A keypad box tilts on the side of a round drum. This piece fills the space between the two and has to make the box stay at any angle.

Datum: the pivot axis, which is horizontal and meets the drum's axis.

- Drum: radius 127 mm. The box's flat side is 6.35 mm from it at the pivot and must turn freely.
- An M16 bolt passes through; its 19 mm shoulder presses this piece against the drum.
- Two 5 mm steel pins on radius 18, one 67° above the rearward horizontal and one opposite, run from holes in the drum into the box, to limit the tilt.
- The box weighs 0.6 kg, acting up to 37 mm from the axis; keys are pressed with 5 N up to 38 mm from it.
- Gas flows through the hollow bolt into the box and shouldn't escape at this joint. Solvent splashes.
- One per machine, 400 a year.

Weight and key press add up to 0.6 × 9.81 × 0.037 + 5 × 0.038 = 0.4 N m, which friction must hold. One O-ring can brake the box and seal the joint, so the boss is built round its groove.

It is a 44.45 mm polypropylene disc, turned and parted off, then milled with a saddle of radius 127 mm that keeps it from turning on the drum. At the axis it is 6.1 mm thick. That leaves 0.25 mm to the box, so only the rubber touches.

The groove starts at 20.29 mm, just outside the bolt's shoulder, and is 1.85 mm deep. With the 0.25 mm gap, a 2.62 mm cord is squeezed to 2.1 mm, or 20%. At a mean radius of 11.5 mm the ring needs 35 N of friction, which has to be tested.

The stop pins pass through 5.1 mm holes and are captive between drum and box. The bolt's hole is 16.2 mm.

CAD program (build123d, mm):

```python
"""Pivot boss. Its O-ring brakes the tilt. The two stop pins lie captive through it, from the housing's wall to the case's slots."""

from build123d import *

BODY_R = 127
WALL = 12.7
RIM_Z = 214
PIN_PLAY = 0.1
LID_H = 87
CASE_GAP = 6.35
TILT_MAX = 46
PIVOT_Z = 79.5
BOSS_D = 44.45
BOSS_PLAY = 0.25
BOSS_BORE = 16.2
TILT_PIN_R = 18
TILT_PIN_ANGLE = 90 - TILT_MAX / 2
TILT_PIN_D = 5
RING = {"003": (1.42, 1.52), "008": (4.47, 1.78), "010": (6.07, 1.78), "011": (7.65, 1.78), "012": (9.25, 1.78), "014": (12.42, 1.78),
        "017": (17.17, 1.78), "020": (21.95, 1.78), "024": (28.3, 1.78), "028": (34.65, 1.78), "029": (37.82, 1.78),
        "031": (44.17, 1.78), "110": (9.19, 2.62), "117": (20.29, 2.62), "155": (101.27, 2.62), "173": (215.57, 2.62)}
GROOVE = {1.78: (2.4, 1.4), 2.62: (3.5, 2.1)}  # cord: groove's width, and the squeezed height
UP, DOWN = (Align.CENTER, Align.CENTER, Align.MIN), (Align.CENTER, Align.CENTER, Align.MAX)


def lift(z):
    return Pos(0, 0, z)


def on_wall(angle, z, r):
    """A place on the drum: z points outward, y up."""
    return Rot(0, 0, angle) * Pos(r, 0, z) * Plane.YZ.location


def on_circle(r, count, z=0, start=0):
    return [Rot(0, 0, start + 360 * k / count) * Pos(r, 0, z) for k in range(count)]


def within(frame, seats):
    """The seats as seen from a piece that stands at frame."""
    return [frame.inverse() * seat for seat in seats]


BOSS_AT = on_wall(0, PIVOT_Z, BODY_R + CASE_GAP - BOSS_PLAY)
TILT_PIN_SEATS = [BOSS_AT * seat for seat in on_circle(TILT_PIN_R, 2, 0, TILT_PIN_ANGLE)]


def outline(points, plane=Plane.XZ):
    """A closed sketch through corners (u, v), or (u, v, radius) where they are rounded."""
    with BuildSketch(plane) as sketch:
        Polygon(*[point[:2] for point in points], align=None)
        for u, v, radius in (point for point in points if len(point) == 3):
            fillet(sketch.vertices().sort_by_distance((u, v, 0))[0], radius)
    return sketch.sketch


def holes(seats, d, depth):
    with Locations(*seats):
        Cylinder(d / 2, depth, align=DOWN, mode=Mode.SUBTRACT)


def ring_cut(r0, r1, z0, z1, place=Location()):
    """An annular groove about the z of place."""
    section = outline([(r0, z0), (r1, z0), (r1, z1), (r0, z1)], Plane(place * Plane.XZ.location))
    revolve(section, Axis.Z.located(place), mode=Mode.SUBTRACT)


def face_groove(size, place):
    """The groove of an O-ring that seals against a face at place, which looks along -z."""
    inner, (width, height) = RING[size][0] / 2, GROOVE[RING[size][1]]
    ring_cut(inner, inner + width, -height, 0, place)


def saddle(frame):
    """Hollows a piece that stands at frame to sit on the drum."""
    with Locations(frame.inverse()):
        Cylinder(BODY_R, RIM_Z + LID_H, rotation=(0, 0, 180), align=UP, mode=Mode.SUBTRACT)


with BuildPart() as boss:
    Cylinder(BOSS_D / 2, WALL, align=DOWN)
    saddle(BOSS_AT)
    Hole(BOSS_BORE / 2)
    face_groove("117", lift(BOSS_PLAY))
    holes(within(BOSS_AT, TILT_PIN_SEATS), TILT_PIN_D + PIN_PLAY, WALL)

result = boss.part
```
